This link turns on a robot's base and carries the shoulder; 300 a year. Datum: its underside on the vertical axis, x forward.

- Below: a 218 mm disc, top face at z 11, screwed up with six M8 on 190 mm; 6 mm dowel on 176 mm at 30°.
- Front and rear: stop lugs against flats 126 mm out, z 0 to 20. M6 at y ±19.5 and 10 mm pins at y ±9.5, all at z 10, the pins 12.5 mm into the turret. 20 kN sideways, on a stop pin under the front lug, 146 mm out and at z -14.
- Shoulder axis: x 52, z 175, across. The arm's cheeks stand 58 mm to each side, with round ends of 75 mm radius; its rubber pad sweeps at 68 mm radius and may meet the neck only past 95° forward and 75° back.
- Left: motor adaptor, flange 115 mm, seat 48 mm out, pilot 86, twelve M5 on 102. The 60 mm motor lies across the head.
- Right: bearing 90 × 115 × 13, outer face 56 mm out, free to settle axially. A 4 mm pin through the arm's cheek sets the upright arm's zero; its hole is 64 mm below the axis and 8 mm deep.
- A 19 mm cable bundle rises through the middle.

Peak torque 247 N m.

The turret joins a wide disc to a narrow head and must be hollow for motor and cables. That is a cored sand casting, in A356 with walls of about 7 mm.

The head is 112 mm wide, which leaves 2 mm to each cheek, and has a 65 mm radius, 3 mm inside the pad's sweep. Around the 115 mm bearing this leaves a 7.5 mm ring. The bearing's seat is 14 mm deep for a 13 mm bearing, so that the bearing can settle before it is bonded. On the left, the wall is thick enough for M5 threads 14 mm deep behind the adaptor.

The skirt widens from the head into a disc 260 mm across and 22 thick. Inside it, bosses give the M8 screws 16.5 mm of thread, about twice their diameter. The stop's blow goes through the pins: 20,000 N / (2 × 10 × 12.5 mm) = 80 MPa on the aluminium from the sideways push alone. But the blow lands 24 mm below the pins and twists the lug: 20,000 N × 24 mm / 19 mm = 25.3 kN, up on one pin and down on the other. With 10 kN sideways, each pin bears 27.2 kN, which is 27,200 N / (10 × 12.5 mm) = 218 MPa, before bending is counted. A356-T6 yields at about 200 MPa at best, so the holes as drawn give way.

Before the turret is made, the pins must move out to y ±30, on flats and lugs 76 mm wide; the rim is cast out 2 mm at the flats' ends. The twist then puts 8 kN on each pin, 12.8 kN with the sideways push, or 102 MPa, again before bending.

The part in CadQuery (millimetres):

```python
"""Turret. Here z counts from the floor: the underside, the brief's datum, lies at z 280."""

from math import cos, radians, sin, tan
import cadquery as cq

SHOULDER_X, SHOULDER_Z = 52, 455  # axis 2 from axis 1 and from the floor
HERE = cq.Plane.XY()
HEAD_LEFT = cq.Plane((SHOULDER_X, 0, SHOULDER_Z), (1, 0, 0), (0, 1, 0))
HEAD_RIGHT = cq.Plane((SHOULDER_X, 0, SHOULDER_Z), (1, 0, 0), (0, -1, 0))
STOCK = 2.5  # on the machined faces of castings
DRAFT = 1.2
CORE_EDGE = 2.5
BOND = 0.03
FLOAT = 1  # behind a support bearing, which finds its place along the axis before its bond cures
LEAD = 0.5  # chamfer on spigots and bores
DRILL_POINT = 140
PITCH = {3: 0.5, 4: 0.7, 5: 0.8, 6: 1.0, 8: 1.25, 12: 1.75}
TAP_DRILL = {3: 2.5, 4: 3.3, 5: 4.2, 6: 5.0, 8: 6.8, 12: 10.2}


def circle(d, count, start=0.0):
    return [(d / 2 * cos(a), d / 2 * sin(a)) for a in (radians(start + 360 * k / count) for k in range(count))]


def polar(r, angle):
    return circle(2 * r, 1, angle)[0]


def rod(frame, d, start, end, at=((0, 0),)):
    """Cylinders along the frame's z."""
    return cq.Workplane(frame).workplane(offset=start).pushPoints(at).circle(d / 2).extrude(end - start)


def turned(frame, start, end, at, points):
    """Like holes whose mouths lie at start on the frame's z; the points give radius and depth."""
    way = 1 if end > start else -1
    profile = [(0, start)] + [(r, start + way * depth) for r, depth in points]
    hole = cq.Workplane("XZ").polyline(profile).close().revolve(360, (0, 0, 0), (0, 1, 0)).val()
    return cq.Workplane(frame).pushPoints(at).eachpoint(lambda place: hole.moved(place), True)


def point(drill):
    """Height of the drill's point."""
    return drill / 2 / tan(radians(DRILL_POINT / 2))


def drilled(frame, start, end, at, d):
    depth = abs(start - end)
    return turned(frame, start, end, at, [(d / 2, 0), (d / 2, depth), (0, depth + point(d))])


def stepped(frame, start, end, at, d, drill, spare):
    """Blind holes whose drill runs deeper than the thread or the reamer."""
    depth = abs(start - end)
    return turned(frame, start, end, at, [(d / 2, 0), (d / 2, depth), (drill / 2, depth), (drill / 2, depth + spare),
                                          (0, depth + spare + point(drill))])


def tapped(frame, start, end, at, thread):
    return stepped(frame, start, end, at, thread, TAP_DRILL[thread], 2 * PITCH[thread])


def reamed(frame, start, end, at, d):
    return stepped(frame, start, end, at, d, round(d - 0.2, 1), 1)


def bored(frame, start, end, d):
    """A seat with a lead-in."""
    depth = abs(start - end)
    return turned(frame, start, end, [(0, 0)], [(d / 2 + LEAD, 0), (d / 2, LEAD), (d / 2, depth), (0, depth)])


def rise(run, draft=DRAFT):
    return run * tan(radians(draft))


ZERO_PIN = {2: (64, 270, 4), 3: (45.5, 90, 3), 5: (33, 180, 2.5)}

DISC_D, DISC_LOW, DISC_HIGH, DISC_EDGE = 260, 280, 302, 4
LEDGE = 377
HEAD_R, HEAD_SIDE = 65, 56
SKIRT = [(DISC_HIGH, -124, 124, 124, (-88, 90), (90, 88), 100), (308, -112, 119, 113, (-77, 86), (91, 78), 50), (322, -85, 114, 95, (-60, 78), (97, 68), 22),
         (346, -55, 113, 75, (-42, 68), (106, 63), 10), (LEDGE, -32, 114, 62, (-28, 61), (111, 61), 5), (403, -21, 115, 62, (-18, 61), (112, 61), 4),
         (425, -15.5, 116, 62, (-13, 61), (113.5, 61), 4), (443, -13.5, 116.5, 62, (-11, 61), (114, 61), 4),
         (SHOULDER_Z, SHOULDER_X - HEAD_R, SHOULDER_X + HEAD_R, 62, (SHOULDER_X - HEAD_R + 2.5, 61), (SHOULDER_X + HEAD_R - 2.5, 61), 4)]
TURRET_WALL, TURRET_SEAT, TURRET_PILOT, TURRET_OPENING = 7, 291, 218, 164
LUG_SEAT = 126
LUG_TOP = 300
ADAPTOR_SEAT, HEAD_WALL, BEARING_2 = 48, 34, (90, 115, 13)
TURRET_BOLTS, TURRET_PIN = circle(190, 6), circle(176, 1, 30)
LUG_BOLTS = [(y, (DISC_LOW + LUG_TOP) / 2) for y in (-19.5, 19.5)]
LUG_PINS, SPRING_PIN = [(y, (DISC_LOW + LUG_TOP) / 2) for y in (-9.5, 9.5)], (10, 22)  # they take the stop's blow off the screws
REDUCER_2_BOLTS = circle(102, 12, 15)
LUG_FRAMES = [cq.Plane.YZ(), cq.Plane((0, 0, 0), (0, -1, 0), (-1, 0, 0))]


def side_middle(x, lean, corner):
    """Middle of the arc that leaves the x axis with that lean and ends in the corner."""
    middle = cq.Edge.makeTangentArc(cq.Vector(x, 0, 0), cq.Vector(lean, 1, 0), cq.Vector(*corner, 0)).positionAt(0.5)
    return middle.x, middle.y


def skirt_section(row, wall=0.0):
    z, rear, front, half, (rear_x, rear_y), (front_x, front_y), crease = row
    rear_x, rear_y, front_x, front_y = rear_x + 0.8 * wall, rear_y - 0.8 * wall, front_x - 0.8 * wall, front_y - 0.8 * wall
    rear, front, half = rear + wall, front - wall, half - wall
    middle_x = (rear_x + front_x) / 2
    fx, fy = side_middle(front, -rise(1), (front_x, front_y))
    rx, ry = side_middle(rear, rise(1), (rear_x, rear_y))
    section = (
        cq.Workplane("XY", origin=(0, 0, z))
        .moveTo(front, 0)
        .threePointArc((fx, fy), (front_x, front_y))
        .threePointArc((middle_x, half), (rear_x, rear_y))
        .threePointArc((rx, ry), (rear, 0))
        .threePointArc((rx, -ry), (rear_x, -rear_y))
        .threePointArc((middle_x, -half), (front_x, -front_y))
        .threePointArc((fx, -fy), (front, 0))
        .wire()
        .val()
    )
    return section.fillet2D(max(crease - wall, 4), [v for v in section.Vertices() if abs(v.Y) > 1])


def head_room_outline():
    """The room in the head, seen from the side: a round top on a neck that sweeps out behind."""
    wall, low = TURRET_WALL + 1, LEDGE - 10
    r = HEAD_R - wall
    x, z = polar(r, -2)
    return (
        cq.Workplane("XZ")
        .moveTo(SHOULDER_X + x, SHOULDER_Z + z)
        .threePointArc((SHOULDER_X, SHOULDER_Z + r), (SHOULDER_X - r, SHOULDER_Z))
        .tangentArcPoint((SKIRT[4][1] + wall, low), relative=False)
        .lineTo(SKIRT[4][2] - wall - 1, low)
        .close()
    )


def turret_blank():
    sections = [skirt_section(row) for row in SKIRT]
    ahead = cq.Solid.makeBox(DISC_D, DISC_D, DISC_D, cq.Vector(SHOULDER_X, -DISC_D / 2, SHOULDER_Z - DISC_D / 2))
    half = cq.Face.makeFromWires(sections[-1]).intersect(ahead).Faces()[0]
    crown = cq.Solid.revolve(half, 180, cq.Vector(SHOULDER_X, 0, SHOULDER_Z), cq.Vector(SHOULDER_X, -1, SHOULDER_Z))
    blank = cq.Workplane(obj=cq.Solid.makeLoft(sections)).union(cq.Workplane(obj=crown))
    for way in (-1, 1):
        side = [(HEAD_SIDE, LEDGE), (DISC_D, LEDGE - rise(DISC_D)), (DISC_D, 2 * SHOULDER_Z), (HEAD_SIDE, 2 * SHOULDER_Z)]
        blank = blank.cut(cq.Workplane("YZ").polyline([(way * y, z) for y, z in side]).close().extrude(DISC_D, both=True))
    disc = rod(HERE, DISC_D, DISC_LOW - STOCK, DISC_HIGH).edges(">Z").fillet(DISC_EDGE)
    return blank.union(disc)


def turret_room():
    skirt_room = cq.Solid.makeLoft([skirt_section((z - drop, *row), wall) for (z, *row), wall, drop in zip(SKIRT[1:5], (18, 13, 9, 8), (6, 2, 1, 5))]
                                   if False else
                                   [skirt_section((z - drop, *row), wall) for (z, *row), drop, wall in zip(SKIRT[1:5], (6, 2, 1, 5), (18, 13, 9, 8))])
    return (
        head_room_outline()
        .extrude(HEAD_SIDE - TURRET_WALL, both=True)
        .edges()
        .filter(lambda e: abs(e.Center().y) > 1 and e.BoundingBox().zlen > 1)
        .fillet(CORE_EDGE)
        .cut(rod(HEAD_LEFT, 2 * HEAD_R, HEAD_WALL, HEAD_SIDE))
        .cut(rod(HEAD_RIGHT, 2 * HEAD_R, HEAD_WALL + 3, HEAD_SIDE))
        .cut(rod(HEAD_RIGHT, 12, HEAD_WALL + 8, HEAD_SIDE, [polar(*ZERO_PIN[2][:2])]))
        .union(cq.Workplane(obj=skirt_room))
        .cut(rod(HERE, 20, DISC_HIGH - 1, DISC_HIGH + 12, TURRET_BOLTS))
        .union(rod(HERE, TURRET_OPENING, DISC_LOW - STOCK, DISC_HIGH + 1))
        .union(rod(HERE, TURRET_PILOT - 2 * STOCK, DISC_LOW - STOCK, TURRET_SEAT - STOCK))
        .union(rod(HEAD_LEFT, 81, 0, HEAD_SIDE))
        .union(rod(HEAD_LEFT, 110, ADAPTOR_SEAT + STOCK, HEAD_SIDE))
        .union(rod(HEAD_RIGHT, 106, 0, HEAD_SIDE))
    )


machined = cq.Workplane("XY", origin=(0, 0, DISC_LOW)).box(2 * LUG_SEAT, 2 * DISC_D, SHOULDER_Z, centered=(True, True, False))

turret = (
    turret_blank()
    .cut(turret_room())
    .intersect(machined)
    .cut(bored(HERE, DISC_LOW, TURRET_SEAT, TURRET_PILOT))
    .cut(tapped(HERE, TURRET_SEAT, TURRET_SEAT + 16.5, TURRET_BOLTS, 8))
    .cut(rod(HERE, 6, TURRET_SEAT, DISC_HIGH + 1, TURRET_PIN))
)
for frame in LUG_FRAMES:
    turret = turret.cut(tapped(frame, LUG_SEAT, LUG_SEAT - 13.5, LUG_BOLTS, 6))
    turret = turret.cut(drilled(frame, LUG_SEAT, LUG_SEAT - 13, LUG_PINS, SPRING_PIN[0]))
turret = (
    turret
    .cut(bored(HEAD_LEFT, HEAD_SIDE, ADAPTOR_SEAT, 115))
    .cut(bored(HEAD_LEFT, ADAPTOR_SEAT, HEAD_WALL - 1, 86))
    .cut(rod(HEAD_LEFT, 5, ADAPTOR_SEAT, HEAD_WALL - 1, REDUCER_2_BOLTS))
    .cut(bored(HEAD_RIGHT, HEAD_SIDE, HEAD_SIDE - BEARING_2[2] - FLOAT, BEARING_2[1] + BOND))
    .cut(reamed(HEAD_RIGHT, HEAD_SIDE, HEAD_SIDE - 8, [polar(*ZERO_PIN[2][:2])], ZERO_PIN[2][2]))
)

result = turret
```
